This ring sits still in a gearbox housing and carries two rows of barrel rollers that must be free to lean with the shaft. Positions are from the bearing's centre.

- Housing: bore 130 mm H7, width 25 mm, shoulders 4.5 mm high, fillets up to 1.5 mm
- Rollers: 12 mm thick, their middles 52.485 mm out on lines leaning 7° either side of the mid-plane; 0.015 mm gap to this ring
- Each barrel bears fully over 2 mm each way from its middle
- Shaft, inner ring and rollers lean together about the centre: 1° in service, right round on the bench
- Swung out, rollers stand up to 0.2 mm proud and must be guided home
- Edgewise, the part-filled roller set measures 114.1 mm across and must pass in; the full set, 116.6 mm, must not come out
- Load: up to 5 kN on one roller, in oil at 100 °C
- 20,000 a year

The rollers must find the same surface at any lean, so the inside is one sphere about the centre. Its radius is 52.485 + 6 + 0.015 = 58.5 mm, which leaves 6.5 mm of wall in the middle.

The mouth has to lie between the two set sizes. A plain band 1.3 mm wide at each side gives 114.8 mm: 0.7 mm of room for the part-filled set and 1.8 mm of hold on the full one. The band also puts the ring's edge about 0.24 mm outside the sphere, so a roller standing 0.2 mm proud slides in under it. At 1° of lean the full part of the barrel reaches 58.5 × sin 8° + 2 = 10.1 mm from the mid-plane, and the sphere runs to 11.2 mm.

The ring is 100Cr6, turned from annealed bearing tube, hardened to about 62 HRC for the contact load, then ground on faces, outside and sphere, and honed. Outer corners of 2 mm clear the housing's fillets.

The model, in CadQuery:

```python
"""Outer ring."""

from math import sqrt
import cadquery as cq

OUTSIDE = 130
WIDTH = 25
CORNER = 2  # clears the seats' fillets of 1.5
SPHERE_R = 58.5  # the outer raceway; the inner ones are hollowed to the same radius
LEAD_IN, MOUTH_EDGE = 1.3, 0.1  # a plain band at each mouth of the sphere lifts drooping rollers home as the set swings in
MOUTH_D = 2 * sqrt(SPHERE_R**2 - (WIDTH / 2 - LEAD_IN) ** 2)

ring = (
    cq.Workplane("XZ")
    .moveTo(MOUTH_D / 2, -WIDTH / 2 + LEAD_IN)
    .threePointArc((SPHERE_R, 0), (MOUTH_D / 2, WIDTH / 2 - LEAD_IN))
    .lineTo(MOUTH_D / 2, WIDTH / 2 - MOUTH_EDGE)
    .lineTo(MOUTH_D / 2 + MOUTH_EDGE, WIDTH / 2)
    .lineTo(OUTSIDE / 2 - CORNER, WIDTH / 2)
    .tangentArcPoint((OUTSIDE / 2, WIDTH / 2 - CORNER), relative=False)
    .lineTo(OUTSIDE / 2, -WIDTH / 2 + CORNER)
    .tangentArcPoint((OUTSIDE / 2 - CORNER, -WIDTH / 2), relative=False)
    .lineTo(MOUTH_D / 2 + MOUTH_EDGE, -WIDTH / 2)
    .lineTo(MOUTH_D / 2, -WIDTH / 2 + MOUTH_EDGE)
    .close()
    .revolve(360, (0, 0), (0, 1))
)

result = ring
```
